- Catches the grease that drips from an open gear pair, above electronics.
- Datum: the left of two M4 threads in a vertical steel face; the other is 35 mm to its right, level with it.
- Gear: 164 mm over its teeth, centre 68.6 mm left and 107 mm up, lying 5 to 30 mm out from the face.
- Pinion: 44 mm over its teeth, centre 11.4 mm right and 47 mm up, lying 3 to 33 mm out.
- Cables cross 21 mm below the threads.
- Two separate end plates, each 1.52 mm thick, close the pan oil-tight.
- It carries only itself and the grease, and must come off for cleaning.
- One per robot, 400 a year.

The pan must reach under everything that drips: from 151 mm left of the datum to 33 mm right, and 33 mm out from the face. A bent channel does that. With its end plates it is 212 mm long, and it is 42 mm wide. That gives 9 mm to spare beyond the gear and 19 mm beyond the pinion.

The back wall is 25 mm high and lies on the steel face, with two 4.5 mm holes for the M4 screws. The front lip is only 11 mm high, enough to hold a shallow pool and easy to wipe over. The floor hangs 17 mm below the screws, which keeps it 4 mm clear of the cables.

There is almost no load, so 1.52 mm 5052 is enough. It bends without cracking and welds well, which the closed ends need. The channel itself is 209 mm long, so the end plates finish flush at 212.

The model, in CadQuery:

```python
"""Gear pan. A channel that hangs on the steel face by its tall side, which lies on y = 0.

x points right, -y out from the face and z up. The origin is midway along the pan, level with its underside,
so the datum thread is at x = 54, z = 17. PAN_X, PAN_Z and PAN_SCREWS are measured from the robot's middle and the floor.
"""

import cadquery as cq

T1 = 1.52
CLEAR = {3: 3.4, 4: 4.5, 5: 5.5, 6: 6.6, 8: 9, 10: 11}  # ISO 273 medium
PAN, PAN_X, PAN_Z, PAN_LIP, PAN_BACK = (212, 42), -214, 136, 11, 25  # catches the gears' grease
PAN_SCREWS = [(x, 153) for x in (-160, -125)]

length, width = PAN
inner = T1  # bend radii
outer = inner + T1

pan = (
    cq.Workplane("YZ")
    .moveTo(-width, PAN_LIP)
    .lineTo(-width, outer)
    .tangentArcPoint((outer, -outer))
    .lineTo(-outer, 0)
    .tangentArcPoint((outer, outer))
    .lineTo(0, PAN_BACK)
    .lineTo(-T1, PAN_BACK)
    .lineTo(-T1, outer)
    .tangentArcPoint((-inner, -inner))
    .lineTo(-width + outer, T1)
    .tangentArcPoint((-inner, inner))
    .lineTo(-width + T1, PAN_LIP)
    .close()
    .extrude(length / 2 - T1, both=True)
)

screws = (
    cq.Workplane("XZ")
    .pushPoints([(x - PAN_X, z - PAN_Z) for x, z in PAN_SCREWS])
    .circle(CLEAR[4] / 2)
    .extrude(T1)
)

result = pan.cut(screws)
```
